A throttle's butterfly disc closes a round air bore and must never jam in it.

- Bore: 52 mm, in an aluminium housing.
- Shaft: 8 mm, across the middle of the bore, with a 1.6 mm slot for the disc.
- Two M2.5 screws pass through the disc on the shaft's axis, 11 mm to one side of the bore's axis and 13 mm to the other.
- Shut position: 5 degrees from square to the bore. The disc is centred by closing it against the bore before the screws are tightened.
- Shut, with 0.9 bar across it, no more than 8 kg of air an hour may pass.
- Heat moves the shaft up to 0.05 mm endways.
- -40 to 140 °C; 200,000 a year.

The gap is the main decision: 0.06 mm all round. It outlasts the 0.05 mm shift, and its 9.8 mm² passes about 6 kg/h (choked air at 236 kg/(s m²), coefficient 0.75). To keep the gap even, the edge is a cylinder about the bore's axis at the 5 degree shut angle, so the outline is slightly oval.

Aluminium 5052-H32 grows nearly with the housing, under 0.01 mm more at the rim. The sheet is 1.52 mm thick. At the shaft's edge the free half, 22 mm long, sees 6 x (0.09 x 22²/2) / 1.52² = 57 MPa; 1 mm sheet would see 130.

The disc is blanked and pierced, then the edge is milled in a fixture set to the angle. The holes are 2.9 mm, so the disc can find its own centre under loose screws. Their unequal spacing stops it from going in with the bevel reversed.

The part in FreeCAD (millimetres):

```python
"""Throttle plate. Its edge is a cylinder about the bore when the plate is shut."""

import FreeCAD as App
import Part
from FreeCAD import Vector

BORE_D = 52
SHUT = 5
PLATE_T, PLATE_GAP, PLATE_HOLE, PLATE_SCREW_YS = 1.52, 0.06, 2.9, (-11, 13)  # unequal, so that the bevelled plate fits one way only

bore = Part.makeCylinder(BORE_D / 2 - PLATE_GAP, BORE_D, Vector(0, 0, -BORE_D / 2))
bore = bore.rotated(Vector(0, 0, 0), Vector(0, 1, 0), -SHUT)
slab = Part.makeBox(2 * BORE_D, 2 * BORE_D, PLATE_T, Vector(-BORE_D, -BORE_D, -PLATE_T / 2))
plate = bore.common(slab)

holes = [
    Part.makeCylinder(PLATE_HOLE / 2, 2 * PLATE_T, Vector(0, y, -PLATE_T))
    for y in PLATE_SCREW_YS
]
result = plate.cut(holes)
Part.show(result)
```
